Every robot leaving the works carries its type, serial number and ratings on the side of its turret, where an inspector can read them for the machine's whole life.

- The place is a flat, raised pad on a painted aluminium casting, 152 mm long and 38 mm high, with fully rounded ends.
- Two M6 threads, 12 mm deep, lie on the pad's long centre line, 57 mm to each side of its middle.
- The marking needs a clear field of at least 95 x 25 mm between the screw heads.
- The surface meets weld spatter, wiping with solvent and wet cleaning. It carries no load.
- 400 are needed a year, each marked individually afterwards.

Spatter and solvent would spoil a printed or painted label, so the plate is bare 304 stainless steel. It needs no coating, and a mark cut into it lasts.

The outline follows the pad: 134 x 28 mm with full round ends. That leaves an even border of 5 mm above and below and 9 mm at the ends. Two 6.6 mm holes, 114 mm apart, take the M6 screws with some play. Between the 10 mm screw heads 104 mm stay free, more than the marking needs.

At 2 mm thick the plate lies flat between two screws so far apart and doesn't buckle when it is wiped or knocked.

It is laser cut, outline and holes in one run, which needs no tool. Tumbling then takes off the burr, since people will run a hand over it.

The part in CadQuery (millimetres):

```python
"""Data plate."""

import cadquery as cq

CLEAR = {3: 3.4, 4: 4.5, 5: 5.5, 6: 6.6, 8: 9, 10: 11, 12: 13.5, 16: 18}
DATA_L = 134
DATA_H = 28
DATA_PITCH = 114

DATA_SCREWS = [(s * DATA_PITCH / 2, 0) for s in (1, -1)]

result = (
    cq.Workplane("XY")
    .slot2D(DATA_L, DATA_H)
    .extrude(2)
    .faces(">Z")
    .workplane()
    .pushPoints(DATA_SCREWS)
    .hole(CLEAR[6])
)
```
